Inside a prosthetic thumb, this part carries the drive and swings with it about the thumb's pivot.

Datum: lead screw's axis in the plane of the motor's face; z toward the pivot, y toward the motor (mm).
- Pivot: across the thumb at y = 5.5, z = 39, on two bushes 4 × 5.5 × 3. A fixed arm, 7 wide, stands between them, and a link, 2 thick, joins it to the rod.
- Motor: 12 diameter, z = 0 to 33 at y = 10.5; pilot 6 × 1 high, M1.6 threads at x = ±4.75, shaft 3.
- Thrust bearing 4 × 9 × 4, upper face at z = −0.6, pushing toward the pivot with 370 N; M10 × 0.75 gland behind it, flush at z = −8.
- Rod: 6.95 diameter. Its flat at y = −2.9 must keep it from turning; the flat's shoulder must stop it at z = 14.4.
- Cover halves on both sides, 13 apart: 2 mm dowels at y/z = 5.6/−5.9 and −3.8/11.2, M2 screw at 5.6/−2.1.
- Side push: 2.5 N m across the pivot.
- 300 a year.

The 2.5 N m side push decides the pivot end. Two cheeks, 2.9 mm thick, hold the bushes about 10 mm apart, so each sees 250 N, or 21 MPa on 4 × 3 mm. The gap between the cheeks is 7.2 mm, 0.1 mm clear of the arm on each side. The eyes keep 1.45 mm of metal round the bushes.

I mill the frame from 7075-T6 and anodise it. Bearing bore, gland thread and rod guide lie on one line. The 370 N thrust rests on the shoulder where the 9.03 mm bore narrows to 7 mm, some 25 mm², so about 15 MPa.

The pivot's eyes overhang the motor, which therefore cannot slide in along its axis. A 4.4 mm slot in the 2.5 mm motor plate lets its shaft enter from the side; then the motor drops into its pilot bore.

A 2 mm cross pin at z = 15.3 runs on the rod's flat and meets its shoulder as the open stop. Dowel holes 3.8 mm deep and an M2 thread in each side hold the cover halves.

CAD program (FreeCAD, mm):

```python
"""Thumb frame. Its cheeks hold the bushes 10 apart: a side push of 2.5 N m puts 250 N, or 21 MPa, on each."""

import math
import FreeCAD as App
import Part
from FreeCAD import Vector

X, Y, Z = Vector(1, 0, 0), Vector(0, 1, 0), Vector(0, 0, 1)
SIDES = (1, -1)
PITCH = {1.6: 0.35, 2: 0.4, 2.5: 0.45, 3: 0.5, 4: 0.7, 5: 0.8, 6: 0.5, 8: 0.75, 10: 0.75}
BOND_PLAY = 0.03  # for retaining compound

PIVOT_D = 4
PIN_D = 2
BUSH_WALL = 0.75
MODULE = 0.5
PINION_TEETH = 17
GEAR_TEETH = 25
GEAR_CENTRES = MODULE * (PINION_TEETH + GEAR_TEETH) / 2
MOTOR_PILOT = 6
MOTOR_PCD = 9.5
SCREW_BEARING = (4, 9, 4)
BEARING_Z = -4.6
GLAND_D = 10
GLAND_T = 2.35
ROD_D = 7
KEY_Y = -3.95
THUMB_KEY_Z = 15.3
HOUSING_W = 13
HOUSING_FRONT = -5.8
HOUSING_BACK = 4.3
HOUSING_END = -8
FOOT_BACK, FOOT_STEP, MOTOR_PLATE = 15.5, 7.4, 2.5
THUMB_DRIVE = (-5.5, 39)
THUMB_GUIDE = 22
ARM_W = 7
FRAME_EYE = 4.2


def outline(*corners):
    """A face through corners (u, v) or (u, v, radius)."""
    points, ends = [Vector(c[0], c[1], 0) for c in corners], []
    for k, p in enumerate(points):
        a = (points[k - 1] - p).normalize()
        b = (points[(k + 1) % len(points)] - p).normalize()
        r, half = sum(corners[k][2:]), a.getAngle(b) / 2
        if r:
            reach = r / math.tan(half)
            middle = (a + b).normalize() * (r / math.sin(half) - r)
            ends.append((p + a * reach, p + middle, p + b * reach))
        else:
            ends.append((p,))
    return chained(ends)


def belt(*wheels):
    """A face inside a belt laid anticlockwise round wheels (u, v, radius); a negative radius lies outside it."""
    normals, ends = [], []
    for a, b in zip(wheels, wheels[1:] + wheels[:1]):
        normals.append(math.atan2(b[1] - a[1], b[0] - a[0]) - math.acos((a[2] - b[2]) / math.dist(a[:2], b[:2])))
    for k, (u, v, r) in enumerate(wheels):
        wrap = (normals[k] - normals[k - 1]) % math.copysign(math.tau, r)
        angles = [normals[k - 1] + wrap * f for f in ((0, 0.5, 1) if r else (0,))]
        ends.append([Vector(u + r * math.cos(t), v + r * math.sin(t), 0) for t in angles])
    return chained(ends)


def chained(ends):
    edges = []
    for a, b in zip(ends, ends[1:] + ends[:1]):
        if len(a) == 3:
            edges.append(Part.Arc(*a).toShape())
        if (a[-1] - b[0]).Length > 1e-6:
            edges.append(Part.LineSegment(a[-1], b[0]).toShape())
    return Part.Face(Part.Wire(edges))


def across(face, width):
    """Extrudes a side view (y, z) to both sides of x = 0."""
    face.Placement = App.Placement(Vector(-width / 2, 0, 0), App.Rotation(Vector(1, 1, 1), 120))
    return face.extrude(X * width)


def along_y(face, y0, y1):
    face.Placement = App.Placement(Vector(0, y0, 0), App.Rotation(X, 90))
    return face.extrude(Y * (y1 - y0))


def along_z(face, z0, z1):
    face.Placement = App.Placement(Vector(0, 0, z0), App.Rotation())
    return face.extrude(Z * (z1 - z0))


def block(xs, ys, zs):
    return Part.makeBox(xs[1] - xs[0], ys[1] - ys[0], zs[1] - zs[0], Vector(xs[0], ys[0], zs[0]))


def bore(at, along, d, depth, blind_tap=False):
    """A hole from its mouth inward; a blind tapped one is drilled on past its thread."""
    hole = Part.makeCylinder(d / 2, depth + 1, at - along, along)
    if blind_tap:
        hole = hole.fuse(Part.makeCylinder((d - PITCH[d]) / 2, depth + 3 * PITCH[d], at, along))
    return hole


def cross_bore(point, d, width):
    return bore(Vector(width / 2, *point), X * -1, d, width)


BUSH_SEAT = PIVOT_D + 2 * BUSH_WALL


def drive_holes(top, key_z):
    end = Vector(0, 0, HOUSING_END)
    return [
        bore(end, Z, ROD_D, top - HOUSING_END),
        bore(end, Z, GLAND_D, GLAND_T + 1.25, True),
        bore(end, Z, SCREW_BEARING[1] + BOND_PLAY, BEARING_Z + SCREW_BEARING[2] - HOUSING_END),
        bore(Vector(0, GEAR_CENTRES, -MOTOR_PLATE), Z, MOTOR_PILOT, MOTOR_PLATE),
        *(bore(Vector(s * MOTOR_PCD / 2, GEAR_CENTRES, -MOTOR_PLATE), Z, 1.8, MOTOR_PLATE) for s in SIDES),
        cross_bore((KEY_Y, key_z), PIN_D, HOUSING_W),
    ]


def drive_foot():
    """The end of a housing that carries the bearing and the motor."""
    half = HOUSING_W / 2
    foot = along_z(outline((-half, HOUSING_FRONT, 5), (half, HOUSING_FRONT, 5),
                           (half, FOOT_BACK, 4.5), (-half, FOOT_BACK, 4.5)), HOUSING_END, 0)
    return foot.cut(block((-half, half), (FOOT_STEP, FOOT_BACK), (HOUSING_END, -MOTOR_PLATE)))


FRAME_PIVOT = (-THUMB_DRIVE[0], THUMB_DRIVE[1])
FRAME_SCREW = (5.6, -2.1)
FRAME_DOWELS, FRAME_DOWEL_DEPTH = [(5.6, -5.9), (-3.8, 11.2)], 3.8  # they take the grip's moment from the cover halves
FRAME_GAP = ARM_W + 0.2
FRAME_HOLES = [*drive_holes(THUMB_GUIDE + 3.5, THUMB_KEY_Z), cross_bore(FRAME_PIVOT, BUSH_SEAT, HOUSING_W),
               *(bore(Vector(s * HOUSING_W / 2, *at), X * -s, 2.1, FRAME_DOWEL_DEPTH) for s in SIDES for at in FRAME_DOWELS),
               *(bore(Vector(s * HOUSING_W / 2, *FRAME_SCREW), X * -s, 2, 3.2, True) for s in SIDES)]

part = across(belt((HOUSING_FRONT, 0, 0), (HOUSING_BACK, 0, 0), (HOUSING_BACK + 3.1, 31.8, -3.1), (*FRAME_PIVOT, FRAME_EYE),
                   (HOUSING_FRONT + 4, 27, 4)), HOUSING_W)
part = part.cut(along_y(outline((FRAME_GAP / 2, THUMB_GUIDE, 3.2), (FRAME_GAP / 2, 50),
                                (-FRAME_GAP / 2, 50), (-FRAME_GAP / 2, THUMB_GUIDE, 3.2)), -10, 15))
part = part.fuse(drive_foot()).removeSplitter()
part = part.cut(block((-2.2, 2.2), (GEAR_CENTRES, FOOT_BACK), (-MOTOR_PLATE, 0)))  # lets the motor's shaft in from the side
for hole in FRAME_HOLES:
    part = part.cut(hole)

result = part.removeSplitter()
Part.show(result)
```
